The hub joins two folding blades to a drone's rotor. It sits on the flat, 1 mm thick cover of a motor's cap. The cover's top is the datum for height.

- Cap: four M6 screws at 14 and 13 mm from the axis, and a 12 mm pilot.
- Pivots: 53 mm to each side of the axis. Each is a 12 mm press-in bush with a flange 17 mm across and 2 mm thick underneath. Its press fit ends 0.5 mm below the hub's top.
- Blade roots: 42 mm wide with round ends. Root and washers rest on the hub, and a second plate lies 22.5 mm above its top.
- Each blade pulls outward with 6.4 kN, 11 mm above the hub's top. The plate above takes about half.
- Folded blades must stop about 3° past parallel, both ways.
- Drive torque: 55 N m. Outdoors.
- 800 a year.

The pull of two blades runs straight from pivot to pivot, so the hub is a plain bar with round ends: 150 long, 44 wide and 10 thick. The hub's share, about 3 kN, presses on 7.3 mm of bush with 34 MPa. I use 7075-T6 because the load comes and goes with every flight. Bare, it would pit outdoors, so the hub is anodised.

The bushes go in from below. Their flanges sink into 18 mm recesses, 2.2 deep, clear of the cover, and can't pull up through the hub.

Two walls stop the blades. Their outer faces are 31.2 from the axis, 0.8 short of the roots. A root can turn until its flat side meets the wall's corner, at 2.8°. The walls end 0.2 below the plate, so they don't lift it off the bushes.

Walls, outline and holes are milled in one set-up, which keeps the pivots true to the pilot.

The part in build123d (millimetres):

```python
"""Hub."""

from collections import namedtuple
from build123d import *

SIDES = (-1, 1)
UP = (Align.CENTER, Align.CENTER, Align.MIN)
NZ = (0, 0, -1)
PITCH = {3: 0.5, 4: 0.7, 5: 0.8, 6: 1, 8: 1.25}
CLEAR = {3: 3.4, 4: 4.5, 5: 5.5, 6: 6.6, 8: 9}
CORE = {3: 2.5, 4: 3.3, 5: 4.2, 6: 5, 8: 6.8}
Bore = namedtuple("Bore", "at along d depth kind", defaults=("plain",))  # kind: plain, coned (plain and blind), pointed (reamed and blind), reamed, tapped or blind (tapped)


def corners(a, b):
    return [(s * a, t * b) for s in SIDES for t in SIDES]


PILOT_R = 6
HUB_T = 10
HUB_R = 22
HUB_SCREWS = corners(14, 13)
PIVOT_Y = 53
STOP_X = 16
STOP_Y = (23, 31.2)
ROOT_T = 19
WASHER_T = 1.5
BUSH_R = 6
ROOT_PLAY = 0.5
BUSH_FLANGE = (8.5, 2)
HUB_GAP = ROOT_T + 2 * WASHER_T + ROOT_PLAY


def drill(bores):
    """Cuts the bores from the part that is being built; a blind thread runs on as its core hole."""
    tools = []
    for b in bores:
        plane = Plane(b.at, z_dir=b.along)
        tools.append(Solid.make_cylinder(b.d / 2, b.depth + 1, plane.offset(-1)))
        if b.kind == "blind":
            r, end = CORE[b.d] / 2, b.depth + 2 * PITCH[b.d]
            tools += [Solid.make_cylinder(r, end, plane), Solid.make_cone(r, 0, 0.6 * r, plane.offset(end))]
        if b.kind in ("coned", "pointed"):
            tools.append(Solid.make_cone(b.d / 2, 0, 0.3 * b.d, plane.offset(b.depth)))
    add(tools, mode=Mode.SUBTRACT)


BUSH_FOOT = BUSH_FLANGE[1] + 0.2 - HUB_T
HUB_HOLES = [*[Bore((x, y, HUB_T), NZ, CLEAR[6], HUB_T) for x, y in HUB_SCREWS], *[Bore((0, s * PIVOT_Y, HUB_T), NZ, 2 * BUSH_R, HUB_T, "reamed") for s in SIDES],
             Bore((0, 0, HUB_T), NZ, 2 * PILOT_R, HUB_T, "reamed")]

with BuildPart() as hub:
    with BuildSketch():
        SlotCenterToCenter(2 * PIVOT_Y, 2 * HUB_R, rotation=90)
    extrude(amount=HUB_T)
    with BuildSketch():  # two walls stop the folding blades
        with Locations(*[(0, s * sum(STOP_Y) / 2) for s in SIDES]):
            Rectangle(2 * STOP_X, STOP_Y[1] - STOP_Y[0])
    extrude(amount=HUB_T + HUB_GAP - 0.2)
    with Locations(*[(0, s * PIVOT_Y) for s in SIDES]):
        Cylinder(BUSH_FLANGE[0] + 0.5, HUB_T + BUSH_FOOT, align=UP, mode=Mode.SUBTRACT)
    drill(HUB_HOLES)

result = hub.part
```
